This is the front half of a humanoid's shoulder and neck cover; a rear half meets it on the upright plane through both shoulder axes. 40 a year, no load but touch.

Zero is the shoulder axis, at the body's middle. Underneath, a metal plate's top lies 58 mm up, with M3 threads 102 mm to each side and 9 mm ahead. Shoulder drives run out along the axis: 88 mm across as far as 132 mm from the middle, then 82 mm, with a waist of 73 mm between 140.5 and 160 mm. The arms' turning cowls, 91 mm across, begin 170.5 mm from the middle. A neck servo, 44 mm across, stands 6 mm ahead of zero, up to 96 mm high; above it the neck's second servo, 44 mm across, turns with the head at 173 mm.

The outside continues the torso's form: 334 mm wide at zero, 86 mm at the neck's top, 167 mm up. Below and ahead it meets the chest shell, and at 70 mm below zero the flanks. The head's frame is already on when this cover is fitted.

The form is a free surface running into two cylinders, needed 40 times a year, so it is printed in PA12 powder and painted. A split mould for it would cost far more than the parts.

The wall is 2.5 mm, but 2 mm low on each side, where the plane of the sleeve's end trims 0.5 mm off the torso's form. At each shoulder the shell runs out into a half sleeve, 98 mm outside and 93 mm inside, which clears the 88 mm drive by 2.5 mm. It ends 169.5 mm from the middle, 1 mm short of the turning cowl. Toward the chest shell the edge stands back by 0.4 mm, an even joint line.

Two posts, 10 mm across, stand on the metal plate and take M3 screws from above, with 3 mm of nylon under the heads. Near each sleeve's end a lug takes an M2.5 screw into the rear half; without it the thin sleeves could gape at the seam. The lugs reach in to 39 mm from the axis, over the drive's waist, and clear it by 2.5 mm. As the cover is only a half, it goes on from the front round the finished neck.

The part in CadQuery (millimetres):

```python
"""Yoke front. The brief's zero lies at (0, 0, 1445) here; ahead is -y, up is +z."""

import math
import cadquery as cq

SHOULDER_X, SHOULDER_Z = 238, 1445
TORSO_ROWS = ((972, 120, -121, 97, 3.3), (1030, 134, -134, 110, 3.2), (1100, 148, -144, 126, 3), (1170, 160, -152, 137, 3), (1270, 168, -159, 146, 3),
              (1350, 170, -161, 146, 2.9), (1405, 170, -159, 140, 2.5), (1451, 167, -153, 128, 2), (1483, 148, -143, 110, 1.9), (1497, 126, -116, 92, 1.9),
              (1515, 102, -78, 70, 2), (1540, 74, -60, 54, 2), (1562, 56, -55, 46, 2), (1585, 46, -54, 42, 2), (1612, 43, -53, 41, 2))
COWL_END = 67.5  # from the shoulder's centre toward the torso
SHELL = 2.5  # wall of the torso shells
SEAM = 0.4  # between two covers of one link
GAP = 1  # between covers that move on each other
CLEAR = {2: 2.4, 2.5: 2.9, 3: 3.4, 4: 4.5, 5: 5.5, 6: 6.6, 8: 9, 10: 11}  # ISO 273, medium
CAP_HEAD = {2: 3.8, 2.5: 4.5, 3: 5.5, 4: 7, 5: 8.5, 6: 10, 8: 13, 10: 16}  # ISO 4762


def polar(r, angle):
    return r * math.cos(math.radians(angle)), r * math.sin(math.radians(angle))


def circle_of(diameter, count, start=0):
    return [polar(diameter / 2, start + 360 * k / count) for k in range(count)]


def outline(points, x):
    """A polygon of (y, z) points in the plane at x; a corner is rounded by its own third number."""
    face = cq.Face.makeFromWires(cq.Wire.makePolygon([cq.Vector(x, p[0], p[1]) for p in points], close=True))
    for p in points:
        if len(p) > 2:
            corner = cq.Vector(x, p[0], p[1])
            nearest = min(face.Vertices(), key=lambda v: (v.Center() - corner).Length)
            face = face.fillet2D(p[2], [nearest])
    return face.outerWire()


def shoulder_rod(diameter, reach):
    """A cylinder along x through both shoulders' centres."""
    return cq.Workplane("YZ", origin=(-reach, 0, SHOULDER_Z)).circle(diameter / 2).extrude(2 * reach)


def screw_seats(plane, origin, points, d, grip, depth=80):
    """A clearance hole and a counterbore at each place where a head bears."""
    seat = cq.Workplane(plane, origin=origin)
    holes = seat.workplane(offset=-grip - 1).pushPoints(points).circle(CLEAR[d] / 2).extrude(grip + 2)
    heads = seat.pushPoints(points).circle((CAP_HEAD[d] + 0.9) / 2).extrude(depth)
    return holes.union(heads)


def even(rows, count):
    """Rows at even steps, on curves that pass through the given ones and never overshoot them."""
    steps = [math.hypot(b[0] - a[0], max(abs(v - u) for u, v in zip(a[1:4], b[1:4]))) for a, b in zip(rows, rows[1:])]
    rates = [[(v - u) / h for u, v in zip(a, b)] for a, b, h in zip(rows, rows[1:], steps)]
    slopes = [rates[0], *([2 * p * q / (p + q) if p * q > 0 else 0 for p, q in zip(a, b)] for a, b in zip(rates, rates[1:])), rates[-1]]
    out = []
    for i in range(count):
        s, k = i * sum(steps) / (count - 1), 0
        while k < len(steps) - 1 and s > steps[k]:
            s, k = s - steps[k], k + 1
        t, h = s / steps[k], steps[k]
        out.append([(1 + 2 * t) * (1 - t) ** 2 * a + t * (1 - t) ** 2 * h * p + t * t * (3 - 2 * t) * b + t * t * (t - 1) * h * q
                    for a, b, p, q in zip(rows[k], rows[k + 1], slopes[k], slopes[k + 1])])
    return out


def section(z, half, front, back, fullness, count=24):
    points = []
    for c, s in circle_of(2, count, 60):
        r = (abs(c) ** fullness + abs(s) ** fullness) ** (-1 / fullness)
        points.append(cq.Vector(half * r * c, (front + back) / 2 + (back - front) / 2 * r * s, z))
    return points


def skin(rows, wall=0):
    """A smooth solid through the rows. With a wall it is the room inside, which runs out at each end."""
    net = [section(*row) for row in even(rows, 2 * len(rows))]
    wires = []
    for i, points in enumerate(net):
        below, above = net[max(i - 1, 0)], net[min(i + 1, len(net) - 1)]
        moved = [p - (points[(k + 1) % len(points)] - points[k - 1]).cross(above[k] - below[k]).normalized() * wall for k, p in enumerate(points)]
        if wall and i in (0, len(net) - 1):
            end_z = points[0].z + (0.3 if i else -0.3)
            moved = [cq.Vector(p.x, p.y, end_z) for p in moved]
        spline = cq.Edge.makeSpline(moved, periodic=True, parameters=[float(k) for k in range(len(moved) + 1)])
        wires.append(cq.Wire.assembleEdges([spline]))
    return cq.Workplane(obj=cq.Solid.makeLoft(wires))


TOP_Z = (1497, 1503)
YOKE_SCREW, SLEEVE_SCREWS = (102, 9), [(-151, SHOULDER_Z + 43), (151, SHOULDER_Z + 43)]
CHEST_SIDE = ((-200, 1530), (-120, 1500), (-107, 1482, 15), (-62, 1474, 2), (-79, 1445, 40), (-79, 1410, 40), (-45, 1375, 2), (-72, 1350, 40), (-85, 1240, 300), (-84, 1097, 8),
              (-45, 1084, 100), (0, 1082), (0, 1043), (-62, 1043, 60), (-108, 1017, 50), (-124, 975), (-200, 975))
FLANK_TOP = 1375

reach = SHOULDER_X - COWL_END - GAP
posts = [(-YOKE_SCREW[0], -YOKE_SCREW[1]), (YOKE_SCREW[0], -YOKE_SCREW[1])]

# the front of the torso above the chest cover
chest = cq.Workplane("YZ", origin=(-reach, 0, 0)).add(outline(CHEST_SIDE, -reach).offset2D(SEAM)).toPending().extrude(2 * reach)
front = (
    cq.Workplane(origin=(-reach, -150, FLANK_TOP))
    .box(2 * reach, 150 - SEAM / 2, 1700 - FLANK_TOP, centered=False)
    .cut(chest)
)
yoke = skin(TORSO_ROWS).intersect(front)

# the half sleeve between the shoulders
sleeve_front = cq.Workplane(origin=(-reach, -60, 1300)).box(2 * reach, 60 - SEAM / 2, 300, centered=False)
yoke = (
    yoke.union(shoulder_rod(98, reach).intersect(sleeve_front))
    .cut(skin(TORSO_ROWS, SHELL))
    .cut(shoulder_rod(98 - 2 * SHELL, SHOULDER_X))
)

# posts that run out in the skin's wall
post = (
    cq.Workplane("XY", origin=(0, 0, TOP_Z[1]))
    .pushPoints(posts)
    .circle(10 / 2)
    .extrude(1600 - TOP_Z[1])
    .intersect(skin(TORSO_ROWS, 1))
)
yoke = yoke.union(post).cut(screw_seats("XY", (0, 0, TOP_Z[1] + 3), posts, 3, 3))

# lugs for the sleeve screws
lugs = cq.Workplane("XZ").pushPoints(SLEEVE_SCREWS).circle(8 / 2).extrude(40).intersect(shoulder_rod(96, reach))
yoke = yoke.union(lugs).cut(screw_seats("XZ", (0, -4, 0), SLEEVE_SCREWS, 2.5, 4))

result = yoke
```
